To lock a racking screw, this sliding part, lifted by a spring with an estimated 25 N, must keep the screw's 14 mm square, whose corners are turned to 18 mm, from rotating. Pressed down 14 mm, with up to 80 N, it must free the square and admit a crank nose of 22 to 23 mm, which then holds it down while turning about 100 times per racking. It runs in an upright channel 56.6 mm wide and 5.6 mm deep, carries two 6 mm pins placed, from the screw's axis with the part raised, 12 mm right and 57 mm below (the thumb pin) and 22 mm right and 41 mm below (the lever pin), has a fixed sill 79 mm below that axis, and is made 1,000 times a year for a dusty indoor place.

One plate has to grip the square when up and let the crank in when down, so its opening is a keyhole. The notch is 15 mm wide, too narrow for the square's 18 mm corners to turn in. It runs up into a 24 mm hole centred 14 mm higher, which the stroke brings onto the screw's axis. The largest crank nose then has 0.5 mm all round.

The plate is laser-cut, 56 mm wide and 5 mm thick, which leaves 0.3 mm at each side and face of the channel. It ends 64 mm below the axis, so it stops 1 mm above the sill when pressed.

The spring keeps the opening's edge against the turning nose, in dust. That edge would wear if soft, so the plate is 16MnCr5, case-hardened. The two pins sit in 6.1 mm holes and are welded in first, because welding afterwards would soften the case.

The model, in build123d:

```python
"""Locking plate. Its notch grips the screw's square; pressed down, its round opening admits the crank."""

from build123d import *

PLATE = 5
LOOSE_PLAY = 0.5
SQUARE = 14
SQUARE_D = 18
LOCK_W, LOCK_BELOW = 56, 64
LOCK_ABOVE, LOCK_TRAVEL, CRANK_HOLE = 31, 14, 24
DOWEL_HOLE = 6.1
THUMB_AT = (12, -57)
SHAFT_DROP = 48
LEVER_ARM = 22
LEVER_PIN_AT = (LEVER_ARM, LOCK_TRAVEL / 2 - SHAFT_DROP)


def patch(us, vs, mode=Mode.ADD):
    """A rectangle between two pairs of coordinates."""
    with Locations((sum(us) / 2, sum(vs) / 2)):
        Rectangle(us[1] - us[0], vs[1] - vs[0], mode=mode)


def holes(d, *places):
    with Locations(*places):
        Circle(d / 2, mode=Mode.SUBTRACT)


with BuildPart() as plate:
    with BuildSketch() as outline:
        patch((-LOCK_W / 2, LOCK_W / 2), (-LOCK_BELOW, LOCK_ABOVE))
        fillet(outline.vertices(), 2)
        RectangleRounded(SQUARE + 2 * LOOSE_PLAY, SQUARE_D, 1, mode=Mode.SUBTRACT)
        holes(CRANK_HOLE, (0, LOCK_TRAVEL))
        holes(DOWEL_HOLE, THUMB_AT, LEVER_PIN_AT)
    extrude(amount=PLATE)

result = plate.part
```
